Four rectifier transistors in fully insulated TO-220 packages are screwed to the flat face of an aluminium heat sink, and each sheds 2.5 W into it. Fill the joint between them so that the heat gets across.

Heights are from the board. The sink's face is 44 long and runs from 3 up to 21.4, where a roof juts out over the devices. The packages are 10 wide and sit between 4 and 19.9. Their M3 screws are 16.5 up, at 5.5 and 16.5 either side of the middle. The legs come down just in front of the sink's lower edge. Parts reach about 100 °C. It is laid on before the devices, by hand. 300,000 a year.

One sheet serves all four devices: a single piece to lay on, located by four screws. It is silicone filled with ceramic on glass cloth, 0.3 thick, cut on a steel-rule die. It gives enough to fill the unevenness of both faces, and the cloth stops it creeping under the screws.

Each package covers about 10 x 15.9 = 159 mm². Even at 1 W/m·K the sheet adds only 1.9 K/W, or about 5 K at 2.5 W.

It is as long as the sink, 44, and runs from 1 to 20.8 above the board. The top stops 0.6 under the roof, so it lies flat. The bottom hangs 2 below the sink's edge and so stands between that edge and the legs. The holes are 3.2, a close fit on the M3 screws, since the packages insulate themselves and need no bushes.

CAD program (FreeCAD, mm):

```python
"""Secondary thermal pad."""

import FreeCAD as App
import Part
from FreeCAD import Vector

SECONDARY = (53.3, 166, 44, 22, (-16.5, -5.5, 5.5, 16.5))
DEVICE_Z = 16.5
INSULATOR_T = 0.3
ROOF = (21.4, 23)

length = SECONDARY[2]
devices = SECONDARY[4]
hole = 3.2

bottom, top = 1, ROOF[0] - 0.6

pad = Part.makeBox(
    INSULATOR_T, length, top - bottom, Vector(-INSULATOR_T, -length / 2, bottom)
)
holes = [
    Part.makeCylinder(
        hole / 2, 2 * INSULATOR_T, Vector(-1.5 * INSULATOR_T, y, DEVICE_Z), Vector(1, 0, 0)
    )
    for y in devices
]

result = pad.cut(holes)
Part.show(result)
```
